A hollow right-angle link carries a robot's forearm on its elbow drive; 100 are needed a year.

- Datum: where the drive's axis (z) and the forearm's axis (x) cross.
- Drive side: mouth at z = 52.5 mm. The drive's flange has a 105.96 mm spigot that goes in 19.5 mm, with eight radial M4 threads 5.2 mm inside the mouth. They stand 45° apart, starting 22.5° from x toward y, but that first one is 6° out of step, at 28.5°. A part that doesn't turn with the bend lies 0.5 mm beyond the mouth.
- Forearm side: mouth at x = 74 mm. The tube's end is turned to 74.45 mm and goes in 18 mm, with six radial M4 threads 5.5 mm inside the mouth, 60° apart, the first 30° from z.
- Rubber bands will cover the screws; their seats are 10 and 11 mm wide, and 118 and 83 mm across. The drive side's band reaches 2 mm past the mouth, and its lip runs on the part that doesn't turn.
- Cables run through from mouth to mouth.
- Load: 200 N m peak about z, which bends the forearm.

Two sockets of different size at a right angle, with a clear way between them, make a shape that is cast far more easily than cut from solid. At 100 a year a sand mould with one core suits it, in A356.

The bend's round sections fan about its inner corner, so the outside runs smoothly from 119 to 84 mm. The wall stays about 7 to 8 mm in the bend and thickens toward the mouths, where metal is machined away.

The sockets are turned to 106 mm, 19.5 mm deep, and 74.5 mm, 18 mm deep. The cored way is about 3 mm smaller all round, which leaves a ledge for flange and tube to stand on, except at the bend's inner corner.

Countersunk M4 holes, eight and six, are drilled in a jig, one of the eight out of step. At the drive, 200 N m puts 200 / 0.053 / 8 = 470 N on each screw. The band seats are turned 1 mm smaller than the outside.

The model, in build123d:

```python
"""Elbow bend."""

from dataclasses import dataclass
from math import cos, hypot, pi, radians, sin
from build123d import *

ELBOW_OFFSET = 123.5
CLEARANCE = {3: 3.4, 4: 4.5, 5: 5.5, 6: 6.6, 8: 9, 10: 11, 12: 13.5}
SUNK_HEAD = 2.24  # ISO 10642, times the thread
SUNK_BY = 0.2  # countersunk heads lie this far below the face
SEAT_TIGHT = 0.02
LEAD_IN = 0.5


@dataclass(frozen=True)
class Socket:
    """The mouth of a link: it takes an output flange or a tube, held by radial countersunk screws under a rubber band."""
    outer: float
    bore: float
    depth: float
    m: int
    count: int
    screw_l: int
    screw_at: float  # from the mouth
    band: float  # width
    key: float = 0  # one screw stands this many degrees out of step, so that the link goes on in one position only

    @property
    def seat_d(self):
        return self.outer - 1


MEDIUM_SOCKET = Socket(outer=119, bore=106, depth=19.5, m=4, count=8, screw_l=12, screw_at=5.2, band=10, key=6)
UPPER_SOCKET = Socket(outer=119, bore=109.5, depth=25, m=4, count=8, screw_l=10, screw_at=5.2, band=10)
FORE_SOCKET = Socket(outer=84, bore=74.5, depth=18, m=4, count=6, screw_l=10, screw_at=5.5, band=11)
SEAM_GAP = 0.5  # between a reducer's flange and the mouth that turns against it


@dataclass(frozen=True)
class Board:
    name: str
    d: float
    hole: float
    post_r: float
    post_angles: tuple  # the first post centres the board, and the second clocks it
    post_l: int
    cap_m: int
    cap_notch: float  # its width: the cap's posts pass the board without touching it
    notch_x: float
    notch_w: float
    motor_ring: float  # outer diameters of the two encoder rings
    output_ring: float
    plugs: tuple  # for the harness through the branch and through the shaft, the motor and the brake
    pegs: tuple  # of those plugs: x, y, diameter
    wire: float  # of the harness
    motor_leads: int  # to a phase
    clip_post: tuple  # radius, angle
    level_plugs: tuple = ()  # where the first three lie flat: the way that each faces, its reach and the height of its wires
    outlet: tuple = ()  # the fused socket from which the elbow feeds the wrist
    signal_outlet: tuple = ()  # and the socket of its CAN pair and brake line


LARGE_BOARD = Board("Large", d=104, hole=30, post_r=46, post_angles=(193, 47, 313), post_l=25, cap_m=4, cap_notch=10, notch_x=42, notch_w=26, motor_ring=54, output_ring=42,
                    plugs=((34, -20), (0, -42), (-21, 36.4), (32, 5)), pegs=((27.2, -22.2, 1.8), (-5.3, -37.2, 1.8), (-30.5, 36.4, 1.8)), wire=3.5, motor_leads=2,
                    clip_post=(31, 291), outlet=(-17, -41), signal_outlet=(14, -39))
BOARD_T = 1.6
READ_HEAD = (5, 6, 1.6)  # radial, along the track, thick
READ_GAP = 0.4
RING_T = 3
BEARING_W = 7
REAR_PROUD = 1  # the rear bearing floats, and stands this far out of its seat
FRONT_LIP = 4  # the front flange's rim, screwed to the circular spline
FRONT_CLEAR = (0.2, 0.5)  # round that rim and behind it: only the reducer's flange bears on the housing
SKIRT = (1.5, 1.5)  # it centres the front flange on a step of the circular spline: the step's depth, and the skirt's length
SNAP_PLAY = 0.1
SNAP_GROOVE = (0.6, 0.5)  # deep, in a bore and on a shaft
SHIM = (0.5, 2)  # under each encoder ring: the usual thickness, and the width
HUB_WALL = 2.75
SHAFT_STOP = 1


@dataclass(frozen=True)
class Drive:
    """One size of joint drive. z runs from the housing's end face toward the cap; the output lies below 0."""
    name: str
    socket: Socket
    board: Board
    # strain wave reducer with its crossed roller bearing
    size: int
    case_d: float
    case_l: float
    flange_d: float
    flange_t: float
    bolts: tuple  # circle, count, thread, length
    nose_d: float
    nose: float
    output_d: float
    output_bolts: tuple
    teeth_w: float
    front_bolts: tuple
    # motor
    stator_d: float
    stack: float
    winding_l: float
    gap_d: float
    rotor_bore: float
    stack_rim: float
    # shafts
    journal: float
    bearing_d: float
    washer: tuple  # wave spring behind the rear bearing: bore, thickness, working height
    snap: tuple  # rings that hold the front bearing: thickness, width
    seal: tuple  # outside, width
    inner_seal: tuple
    shaft_bore: float
    tube: tuple  # outside, wall
    bush: tuple  # outside, length
    # brake
    brake_d: float
    brake_t: float
    brake_bolts: tuple
    brake_grip: float
    rear_lip: float
    lead_hole: float
    lead_d: float
    ring_d: float  # seam ring

    pitch_d = property(lambda s: s.size * 2.54)
    seat_d = property(lambda s: s.bearing_d - SEAT_TIGHT)
    disc_t = property(lambda s: s.flange_t + SEAM_GAP + s.socket.depth - s.nose)
    bore_l = property(lambda s: s.case_l + FRONT_LIP + FRONT_CLEAR[1])
    step_d = property(lambda s: s.case_d - 2 * SKIRT[0])
    front_z = property(lambda s: s.case_l + s.seal[1] + 1 + s.snap[0])
    winding_z = property(lambda s: s.front_z + BEARING_W + 1)
    stack_z = property(lambda s: s.winding_z + (s.winding_l - s.stack) / 2)
    rear_z = property(lambda s: s.winding_z + s.winding_l + 2)
    rear_bearing_z = property(lambda s: s.rear_z - REAR_PROUD)
    washer_z = property(lambda s: s.rear_bearing_z + BEARING_W)
    lead_z = property(lambda s: (s.stack_z + s.stack + s.rear_z) / 2)
    deck_z = property(lambda s: s.rear_z + BEARING_W + s.rear_lip)
    board_z = property(lambda s: s.deck_z + s.board.post_l)
    tail_z = property(lambda s: s.board_z - READ_HEAD[2] - READ_GAP)
    output_ring_z = property(lambda s: s.board_z + BOARD_T + READ_HEAD[2] + READ_GAP)
    ring_seat = property(lambda s: (s.tube[0] - 1, s.output_ring_z - SHIM[0]))  # on the output shaft: its diameter, and its shoulder
    hub_top = property(lambda s: s.tail_z - RING_T - SHIM[0])
    tube_top = property(lambda s: s.output_ring_z + RING_T + 1)
    wave_z = property(lambda s: s.case_l - s.teeth_w)
    end_d = property(lambda s: s.journal - 0.5)  # both ends of the rotor shaft
    flats = property(lambda s: s.journal - 2)
    hub_d = property(lambda s: s.end_d + 2 * HUB_WALL)
    groove_w = property(lambda s: s.snap[0] + SNAP_PLAY)
    bore_groove = property(lambda s: (s.bearing_d + 2 * SNAP_GROOVE[0], s.front_z + BEARING_W))  # its floor's diameter, and its lower wall
    shaft_groove = property(lambda s: (s.journal - 2 * SNAP_GROOVE[1], s.front_z - s.groove_w))
    tube_foot = property(lambda s: SHAFT_STOP - s.nose - s.disc_t)


MEDIUM = Drive("Medium", MEDIUM_SOCKET, LARGE_BOARD,
               size=25, case_d=86, case_l=21, flange_d=110, flange_t=10, bolts=(98, 8, 5, 12), nose_d=86, nose=23, output_d=72, output_bolts=(54, 8, 6, 16), teeth_w=11, front_bolts=(75, 6, 4, 12),
               stator_d=70, stack=18, winding_l=28, gap_d=51, rotor_bore=40, stack_rim=2,
               journal=30, bearing_d=42, washer=(35, 0.5, 2), snap=(1.5, 2.3), seal=(40, 5), inner_seal=(30, 5), shaft_bore=22, tube=(20, 1.5), bush=(23, 15),
               brake_d=70, brake_t=16, brake_bolts=(60, 3, 4, 16), brake_grip=10, rear_lip=4, lead_hole=6, lead_d=1.8, ring_d=120)


@dataclass(frozen=True)
class Housing:
    """A T-shaped joint housing with its cap. z runs from its end face toward the cap, and the branch points along +x."""
    name: str
    drive: Drive
    branch: Socket
    d: float
    wall: float
    axis_z: float  # where the branch's axis crosses
    branch_l: float
    rim_z: float  # middle of the slanted rim
    slant: float
    top_z: float  # of the cap
    cap_round: float
    cap_post: tuple  # radius, length from the deck
    barrel_wall: float  # round the stator
    clip: tuple  # the harness clip: its bore, and its post's length


ELBOW = Housing("Elbow", MEDIUM, UPPER_SOCKET, d=120, wall=4.5, axis_z=60.5, branch_l=86, rim_z=104, slant=17, top_z=144, cap_round=8, cap_post=(46, 55), barrel_wall=4.5, clip=(4.5, 25))
SOCKET_LEDGE = 3
BEND_MOUTH = ELBOW_OFFSET - ELBOW.axis_z - MEDIUM.flange_t - SEAM_GAP  # the elbow bend's mouths, from where the axes cross
BEND_REACH = 74
BEND_WALL = 5
UP = (Align.CENTER, Align.CENTER, Align.MIN)
DOWN = (Align.CENTER, Align.CENTER, Align.MAX)


def broken(corners):
    """An outline (r, z) in which each corner with a third number is chamfered by that much."""
    points = []
    for before, corner, after in zip(corners[-1:] + corners[:-1], corners, corners[1:] + corners[:1]):
        if len(corner) == 2:
            points.append(corner)
            continue
        for other in (before, after):
            share = corner[2] / hypot(other[0] - corner[0], other[1] - corner[1])
            points.append((corner[0] + share * (other[0] - corner[0]), corner[1] + share * (other[1] - corner[1])))
    return points


def outline(corners, plane=Plane.XZ):
    with BuildSketch(plane) as sketch:
        with BuildLine():
            Polyline(broken(corners), close=True)
        make_face()
    return sketch.sketch


def turned(corners):
    with BuildPart() as piece:
        revolve(outline(corners), Axis.Z)
    return piece.part


def radial(d, count, z, key=0):
    """Places round a barrel, half a step off the x axis, the first by key degrees more; their z looks outward."""
    angles = [2 * pi * (k + 0.5) / count + radians(key) * (k == 0) for k in range(count)]
    return [Plane((d / 2 * cos(a), d / 2 * sin(a), z), x_dir=(0, 0, 1), z_dir=(cos(a), sin(a), 0)).location for a in angles]


def drill(places, d, depth):
    with Locations(*places), Locations((0, 0, -depth)):
        Cylinder(d / 2, depth + 0.2, align=UP, mode=Mode.SUBTRACT)


def countersink(places, m, depth):
    drill(places, CLEARANCE[m], depth)
    top = SUNK_HEAD * m / 2 + SUNK_BY + 0.2
    with Locations(*places), Locations((0, 0, 0.2)):
        Cone(m / 2, top, top - m / 2, align=DOWN, mode=Mode.SUBTRACT)


def socket_holes(k):
    """A socket's mouth lies on z = 0 and looks up."""
    return radial(k.seat_d, k.count, -k.screw_at, k.key)


def socket_screw_holes(k, mouth):
    countersink([mouth * place for place in socket_holes(k)], k.m, (k.seat_d - k.bore) / 2 + 1)


def socket_room(k):
    return turned([(0, 0), (k.bore / 2 + LEAD_IN, 0), (k.bore / 2, -LEAD_IN), (k.bore / 2, -k.depth), (0, -k.depth)])


BEND_MOUTHS = (Pos(0, 0, BEND_MOUTH), Plane((BEND_REACH, 0, 0), x_dir=(0, 0, 1), z_dir=(1, 0, 0)).location)
BEND_SOCKETS = (MEDIUM_SOCKET, FORE_SOCKET)


def bend_body(hollow=False):
    """The elbow's quarter bend, lofted through circles that fan about its inner corner; hollow gives the room inside."""
    corner = Vector(BEND_REACH - FORE_SOCKET.band, 0, BEND_MOUTH - MEDIUM_SOCKET.band)
    walls = [(k.outer - k.bore) / 2 + SOCKET_LEDGE - BEND_WALL for k in BEND_SOCKETS]
    with BuildPart() as bend:
        for angle in range(0, 91, 30):
            c, s = cos(radians(angle)), sin(radians(angle))
            between = lambda first, last: 1 / hypot(c / first, s / last)
            r = between(MEDIUM_SOCKET.outer / 2, FORE_SOCKET.outer / 2) - hollow * (BEND_WALL + walls[0] * c ** 4 + walls[1] * s ** 4)
            with BuildSketch(Plane(corner - Vector(c, 0, s) * between(corner.X, corner.Z), x_dir=(c, 0, s), z_dir=(-s, 0, c))):
                Circle(r)
        loft()
    return bend.part


with BuildPart() as bend:
    add(bend_body())
    for k, mouth in zip(BEND_SOCKETS, BEND_MOUTHS):
        with Locations(mouth):
            Cylinder(k.seat_d / 2, k.band, align=DOWN)
    add(bend_body(hollow=True), mode=Mode.SUBTRACT)
    for k, mouth in zip(BEND_SOCKETS, BEND_MOUTHS):
        add(mouth * socket_room(k), mode=Mode.SUBTRACT)
        socket_screw_holes(k, mouth)

result = bend.part
```
